The hinged cover of a switch box is held shut by a sprung catch inside the end wall. It must latch by itself when the cover is pushed down, and open under a thumb.

Datum: the catch's pivot, y across the wall, z up.

- The pivot is a 9.8 mm shoulder with 3.2 mm of length free for the catch.
- The cover's top is at z 50. Its slot runs from y 3.8 to 26.6 and is 7.7 mm wide.
- A spring of 5.4 mm bore, 2 N/mm, pushes towards -y at z 14. It gives 16 N when its end is at y 7.
- A fixed edge at z 7, from y 25 to 37, is available as a stop.
- Hold 206 N of lift on the cover. A pull must not open the catch.
- Take a 7 mm padlock shackle above the cover, to keep it shut.
- Indoors; 1,500 a year.

Everything here lies in one plane, so the catch is a flat laser-cut plate: 3 mm S235, tumbled and zinc plated.

The shank is cranked sideways so that the hook comes back over the pivot. The hook overlaps the slot's edge by 4.8 mm, almost all on the side where lift turns the catch further shut. A straight shank above the pivot would put the hook to one side, and a pull could open it.

The nose slopes, so the descending cover pushes the catch aside. A swing of 10 degrees moves the hook about 8.7 mm, enough to free it. The thumb needs only about 21 N x 14 / 70 mm = 4 N.

A spur 4 mm wide holds the spring, and a 34 mm heel meets the fixed edge to set the rest position. The 14 mm shank sees at most 206 N x 11 mm = 2.3 N m, under 30 MPa with the direct pull.

An 8.5 mm hole above the cover takes the padlock, which then blocks the cover from lifting over the catch.

The part in build123d (millimetres):

```python
"""Catch."""

from build123d import *

SHEET = 1.5
PLATE = 3
PLAY = 0.2
PIVOT_D = 10
TOP = 191
BOX_L = 374
LOCK_D = 8.5
CATCH = Vector(-BOX_L / 2 + SHEET, -11, TOP - 50)  # under its hook, so that a pull on the cover keeps it shut
LATCH_W = 14
SPUR_ARM = 14
SPUR_W = 4
HEEL_L = 34
CUT = Mode.SUBTRACT


def outline(*corners):
    """A polygon of (x, y) and rounded (x, y, radius) corners."""
    with BuildSketch() as s:
        Polygon(*[c[:2] for c in corners], align=None)
        for x, y, r in (c for c in corners if len(c) == 3):
            fillet(s.vertices().sort_by_distance((x, y, 0))[0], r)
    return s.sketch


w, h, y = LATCH_W / 2, TOP - CATCH.Z + PLAY, -CATCH.Y
with BuildPart() as p:
    with BuildSketch(Plane.YZ):
        add(outline((-w, 0), (HEEL_L, 0, 2), (HEEL_L, SPUR_ARM - w), (w, SPUR_ARM - w), (w, 22, 3), (y + w, 33, 6), (y + w, h - 0.5),
                    (y + 2.4, h + 25, 3), (y - 5, h + 25, 2), (y - 14.5, h + 13, 2), (y - 12, h, 1), (y - w, h), (y - w, 39, 3), (-w, 28, 6)))
        Circle(9.5)
        with Locations((w, SPUR_ARM)):
            Rectangle(8, SPUR_W)
        Circle(PIVOT_D / 2, mode=CUT)
        with Locations((y - 3, h + 14)):  # for a padlock
            Circle(LOCK_D / 2, mode=CUT)
    extrude(amount=PLATE)

result = p.part
```
